At each end of a hosed-down drum motor, two lip seals run side by side on a fixed race 30 mm across. The inner seal sits in the drum's iron hub; this part holds the outer one, a 30 x 42 x 6 mm seal, and turns with the hub. Taking the floor of the hub's recess as datum, the recess is 51 mm across and 5.5 mm deep, the race reaches out to 8.5 mm, and a fixed bracket begins at 9 mm. The joint must stay tight without screws at 114 rpm and about 100 °C, and the seal should be shielded from a direct water jet. A year's production takes 1,200.

Water reaches this part first, so it is stainless, and 303 turns easily. The outside is 51.09 mm, a press fit of 0.09 mm in the hub's recess, with 0.5 mm chamfers to start it straight.

A 42 mm seat, 6 mm deep, opens toward the drum and takes the whole width of the seal. A 1.5 mm wall closes the outer side. Its 31 mm bore leaves 0.5 mm round the race, so a jet meets metal before it meets the lip.

Seat and wall add up to 7.5 mm. The part therefore stands 2 mm out of the hub and keeps 1.5 mm from the bracket. The ring round the seal is 4.5 mm thick, stiff enough to hold both press fits.

CAD program (OpenSCAD, mm):

```openscad
// Seal adapter.
// Z = 0 lies on the floor of the hub's recess; -Z points outward, to the bracket.

$fn = 96;

// DIN 3760
race_d = 30;
seal_d = 42;
seal_w = 6;

adapter_d = 51;
adapter_l = 7.5;
tight_large = 0.09;

edge_chamfer = 0.5;
race_chamfer = 0.3;

outside_r = (adapter_d + tight_large) / 2;
seal_r = seal_d / 2;
race_r = (race_d + 1) / 2;

// Half section to revolve about Z: x is the radius, y is the height.
module half_section() {
    polygon([
        // mouth of the seal seat
        [seal_r, -edge_chamfer],
        [seal_r + edge_chamfer, 0],
        // outside
        [outside_r - edge_chamfer, 0],
        [outside_r, -edge_chamfer],
        [outside_r, -adapter_l + edge_chamfer],
        [outside_r - edge_chamfer, -adapter_l],
        // race opening
        [race_r + race_chamfer, -adapter_l],
        [race_r, -adapter_l + race_chamfer],
        [race_r, -seal_w],
        // floor of the seal seat
        [seal_r, -seal_w]
    ]);
}

module adapter() {
    rotate_extrude() half_section();
}

adapter();
```
